- Takes the steering motor's torque from a sun gear and passes it to the pinion that it sits on. Three work round each sun.
- Sun: 30 teeth, module 0.6, 20°, no profile shift. The planet's axis is 27 mm from the sun's.
- Datum for heights: the pinion's shoulder, which this piece rests on. The sun's teeth run from −0.5 to 5.5 mm.
- Pinion's seat: 14.03 mm diameter, 4.9 mm long from the shoulder, with a 10 mm bore.
- All three round a sun need the same angle between their teeth and their pinions' teeth; a jig sets it while they are pressed together.
- A thrust washer lies at 5.0 mm, and a fixed ring gear ends 0.5 mm below the shoulder.
- The carrier leaves a bay of 19.5 mm radius round the planet's axis.
- Yearly need: 1,200.
- At peak the sun pushes with 63 N, in either direction; 1.1 N m goes into the pinion.
- Grease, no dirt.

At 27 mm from a 30-tooth sun, module 0.6 leaves 2 × 27/0.6 − 30 = 60 teeth. The tips are 37.2 mm across, 0.9 mm inside the carrier's bay.

I make it 4.9 mm wide, as long as the pinion's seat, which leaves 0.1 mm under the thrust washer. Tooth bending at 63 N is only about 51 MPa, so width is set by the room and not by strength. Wear matters more, since the sun turns fast; hence case-hardened 16MnCr5.

The piece is a plain disc with no boss or web, so several blanks can be hobbed on one arbor. Its bore is ground to 14.00 mm after hardening. Pressed on 0.03 mm tight, it holds many times the 1.1 N m without a key, and the 0.3 mm chamfers at the bore lead it onto the seat.

The model, in build123d:

```python
"""Steering planet. The pinion's shoulder, on which it rests, is at Z = 24.5."""

import math
from collections import namedtuple
from build123d import *

Gear = namedtuple("Gear", "teeth shift bottom top")


def polar(radius, *angles):
    return [(radius * math.cos(math.radians(a)), radius * math.sin(math.radians(a))) for a in angles]


LEAD = 0.3
GEAR_MODULE, PRESSURE_ANGLE, BACKLASH = 0.6, 20, 0.04
STEER_WHEEL = Gear(60, 0, 24.5, 29.4)
PINION_SEAT = 14


def tip_d(gear):
    return GEAR_MODULE * (gear.teeth + 2 + 2 * gear.shift)


def plain_ring(bore, outside, bottom, top, inside_edge=0, outside_edge=0):
    return [(bore, bottom, inside_edge), (outside, bottom, outside_edge), (outside, top, outside_edge), (bore, top, inside_edge)]


STEER_WHEEL_BLANK = plain_ring(PINION_SEAT, tip_d(STEER_WHEEL), STEER_WHEEL.bottom, STEER_WHEEL.top, LEAD)


def eased(points):
    """The corners of an outline with their chamfers and radii: (start, point on the arc or None, end) for each."""
    out = []
    for k, (x, y, *edge) in enumerate(points):
        here, size = Vector(x, y), edge[0] if edge else 0
        back, on = ((Vector(*q[:2]) - here).normalized() for q in (points[k - 1], points[(k + 1) % len(points)]))
        half = math.radians(back.get_angle(on)) / 2
        reach = size if size >= 0 else -size / math.tan(half)
        middle = here - (back + on).normalized() * size * (1 / math.sin(half) - 1) if size < 0 else None
        out.append((here + back * reach, middle, here + on * reach))
    return out


def outline(points, plane=Plane.XY):
    corners = eased(points)
    with BuildSketch(plane) as sketch:
        with BuildLine():
            for (_, _, last), (start, middle, end) in zip(corners[-1:] + corners, corners):
                if (start - last).length > 1e-6:
                    Line(last, start)
                if middle is not None:
                    ThreePointArc(start, middle, end)
                elif (end - start).length > 1e-6:
                    Line(start, end)
        make_face()
    return sketch.sketch


def radii(section):
    return [(d / 2, *rest) for d, *rest in section]


def half_section(section):
    return outline(radii(section), Plane.XZ)


def flank(gear, inner=False, count=3):
    """(radius, half angle) along an involute tooth from root to tip; for a ring gear, along the gap between two teeth."""
    pitch, angle = GEAR_MODULE * gear.teeth / 2, math.radians(PRESSURE_ANGLE)
    base = pitch * math.cos(angle)
    root, tip = (pitch + GEAR_MODULE * (gear.shift + k) for k in ((-1, 1.25) if inner else (-1.25, 1.05)))
    thick = GEAR_MODULE * (math.pi / 2 + 2 * gear.shift * math.tan(angle)) + (BACKLASH if inner else -BACKLASH)
    involute = lambda a: math.tan(a) - a
    steps = [root + (tip - root) * k / (count - 1) for k in range(count)]
    return [(r, math.degrees(thick / 2 / pitch + involute(angle) - involute(math.acos(min(base / r, 1))))) for r in steps]


def tooth_flanks(gear, inner=False, count=3):
    """Points on the rising and the falling flank of each tooth. An outer gear has a tooth on +X, and so has a ring."""
    middles = [360 * (k + inner / 2) / gear.teeth for k in range(gear.teeth)]
    return [[polar(r, middle + side * half)[0] for r, half in flank(gear, inner, count)[::-side]] for middle in middles for side in (-1, 1)]


def teeth(gear, inner=False):
    flanks = tooth_flanks(gear, inner, 5 if gear.teeth < 17 else 3)
    with BuildLine() as tooth:
        for points, following in zip(flanks[:2], flanks[1:]):
            for k in range(0, len(points) - 1, 2):
                ThreePointArc(*points[k:k + 3])
            Line(points[-1], following[0])
    with BuildSketch(Plane.XY.offset(gear.bottom - 1)) as sketch:
        make_face([edge for place in PolarLocations(0, gear.teeth).local_locations for edge in (place * tooth.wire()).edges()])
    return sketch.sketch


section = STEER_WHEEL_BLANK
gear = STEER_WHEEL

with BuildPart() as part:
    revolve(half_section(section), Axis.Z)
    extrude(teeth(gear), 30, dir=(0, 0, 1), clean=False, mode=Mode.INTERSECT)

result = part.part
```
